The rotor of an eight-pole servo motor has two steel cores, each 34 mm long, side by side on the shaft. This sheet makes up both.

Measure from the shaft's axis. The shaft's seat is 22.05 h5. Each core carries eight magnets with flat backs, 14 mm wide and 3.3 mm high at the crown; their crowns must stand at radius 22.3, under a thin wrap. To smooth the torque, the second core's magnets are turned 7.5 degrees from the first's. The press tool lines the cores up with two pins, opposite each other at radius 15.5.

Peak torque is 16 N m, speed 4,050 rpm, and the iron reaches 120 C. A motor takes 134 sheets, or 1.34 million a year; special sheets close each stack. We would rather not pay for two dies.

One die has to serve both cores, so I put the offset into the sheet itself. The eight flats stand 3.75 degrees off the line through the two pin holes. Turn the second core over, line up the pins, and its magnets lie 3.75 degrees the other way, 7.5 in all.

The flats lie at a radius of 19 mm, since 22.3 - 3.3 = 19. Each is 14.2 mm wide for a 14 mm magnet. Small ridges between them reach a diameter of 41.8 mm and keep the magnets from sliding sideways while the glue cures.

The 22 mm bore presses on the shaft with 0.05 mm. Even 10 MPa there would hold π × 22 × 68 × 10 × 0.15 × 11 = 78 N m, so no key is needed. Between bore and flats 8 mm of iron carries the flux.

The sheet is 0.5 mm M400-50A. Four dimples on the pin holes' circle lock each to the next in the die, so a core arrives in one piece.

CAD program (build123d, mm):

```python
"""Rotor lamination."""

import math
from build123d import *

SHEET, LOCK_D, LOCK_H = 0.5, 1.5, 0.3
POLES, SKEW, CORE_D, CORE_FLAT, CORE_HOLE_R, CORE_HOLE_D = 8, 7.5, 41.8, 19, 15.5, 2.5
MAGNET_W = 14
MAGNET_T = 3.3
CORE_SEAT_D = 22
BASE = (Align.CENTER, Align.CENTER, Align.MIN)


def polar(radius, angle):
    return radius * math.cos(math.radians(angle)), radius * math.sin(math.radians(angle))


CORE_HOLES = [polar(CORE_HOLE_R, angle) for angle in (90, 270)]
CORE_LOCKS = [polar(CORE_HOLE_R, angle) for angle in (45, 225, 135, 315)]


def level(z):
    return Plane.XY.offset(z)


def core_outline():
    """The poles stand half the skew off the two holes for the press tool's pins, so the second core is the first one turned over."""
    with BuildSketch() as outline:
        Circle(CORE_D / 2)
        with PolarLocations(CORE_FLAT + MAGNET_T / 2, POLES, SKEW / 2):
            Rectangle(MAGNET_T, MAGNET_W + 0.2, mode=Mode.SUBTRACT)
        Circle(CORE_SEAT_D / 2, mode=Mode.SUBTRACT)
        with Locations(*CORE_HOLES):
            Circle(CORE_HOLE_D / 2, mode=Mode.SUBTRACT)
    return outline.sketch


outline = core_outline()
locks = CORE_LOCKS

with BuildPart() as lamination:
    extrude(outline, amount=SHEET, dir=(0, 0, 1))
    with Locations(*locks):
        Cylinder(LOCK_D / 2, LOCK_H, align=BASE, mode=Mode.SUBTRACT)
        with Locations(level(SHEET)):
            Cylinder(LOCK_D / 2, LOCK_H, align=BASE)

result = lamination.part
```
